In a positioner's wrist, one plate joins the roll reducer to the arm of the next joint. With the roll axis as datum, the reducer's output has a 60 mm spigot, eight M12 threads on a 115 circle and two 12 mm pin holes on the same circle, level with the axis. The next joint's arm is a plate 35 thick and 232 high, which butts against the far face, centred 114.5 mm to one side. A cover, 340 x 270 outside with 4 mm walls and corners of 30 mm radius, slips over the part and is held from below. Cables pass at 100 across, on the side away from the arm, and 88 up. Roll torque peaks at 3.06 kN m; bending in the upright plane reaches 3.7 kN m. Yearly need: eight.

All connections but the cover's lie in two parallel faces, so a 25 mm plate of 6061-T6 is enough, milled from one side and then drilled and tapped in its lower edge. Its outline, 331.4 x 261.4 mm, leaves 0.3 to the cover all round and supports it.

The spigot centres the plate. Two pins carry the torque: 3.06 kN m / 0.115 m = 26.6 kN each, which over 12 x 20 mm presses on the aluminium with 111 MPa. Eight M12 screws clamp the joint.

The next arm is held by four M12 screws, spread to 100 mm above and below the axis. Under 3.7 kN m the most loaded one pulls about 10 kN. Their heads are sunk 13 mm, clear of the reducer. Two dowels at ±72, reamed through both pieces, keep the arm square.

A 32 mm hole passes the cables, and two M5 threads in the lower edge hold the cover.

The model, in OpenSCAD:

```openscad
// Head back. It is drawn lying on the reducer's output face, z = 0: the roll axis is z, and y points up in the wrist.

$fn = 96;
eps = 0.01;

HEAD_W = 340;
HEAD_H2 = 135;
HEAD_EDGE = 30;
HEAD_WALL = 4;
WEB = 35;
BACK_T = 25;
PITCH_FACE = 52;
WRIST_PORT = [100, 88];
CHEEK_SCREWS = [-100, -45, 45, 100];
CHEEK_DOWELS = [-72, 72];
OUTPUT_DOWELS = ring(115, 2);
DOWEL_D = 12;
WRIST_Z = 80;
WRIST_SPIGOT = 60;
WRIST_OUT = ring(115, 8, 22.5);
CLEAR_M12 = 13.5;
SINK_D_M12 = 20;
LEAD_IN = 0.8;  // chamfer of seats and spigots

CHEEK_Y = -PITCH_FACE - WRIST_Z + WEB / 2;
COVER_SCREWS = [-70, 70];

inset = HEAD_WALL + 0.3;

function ring(d, n, start = 0) =
    [for (k = [0:n - 1]) d / 2 * [cos(start + 360 * k / n), sin(start + 360 * k / n)]];

// Holes from the face z = 0 up to depth.
module bore(d, depth, at = [[0, 0]]) {
    for (p = at)
        translate([p[0], p[1], -eps])
            cylinder(d = d, h = depth + eps);
}

// A bore with a lead-in at its mouth, z = 0.
module seat(d, depth) {
    bore(d, depth);
    translate([0, 0, -eps])
        cylinder(r1 = d / 2 + LEAD_IN + eps, r2 = d / 2 - LEAD_IN, h = 2 * LEAD_IN + eps);
}

// Holes for socket screws whose heads sink depth into the face z = 0.
module counterbore(clear_d, sink_d, through, depth, at) {
    bore(clear_d, through, at);
    bore(sink_d, depth, at);
}

module rounded(w, h, r) {
    offset(r = r)
        square([w - 2 * r, h - 2 * r], center = true);
}

module head_back() {
    through = BACK_T + eps;
    difference() {
        linear_extrude(BACK_T)
            rounded(HEAD_W - 2 * inset, 2 * (HEAD_H2 - inset), HEAD_EDGE - inset);
        seat(WRIST_SPIGOT, through);
        bore(CLEAR_M12, through, WRIST_OUT);
        counterbore(CLEAR_M12, SINK_D_M12, through, 13, [for (y = CHEEK_SCREWS) [CHEEK_Y, y]]);
        bore(DOWEL_D, through, concat([for (y = CHEEK_DOWELS) [CHEEK_Y, y]], OUTPUT_DOWELS));
        bore(32, through, [WRIST_PORT]);
        for (x = COVER_SCREWS)
            translate([x, -(HEAD_H2 - inset) - eps, BACK_T / 2])
                rotate([-90, 0, 0])
                    cylinder(d = 5, h = 14 + eps);
    }
}

head_back();
```
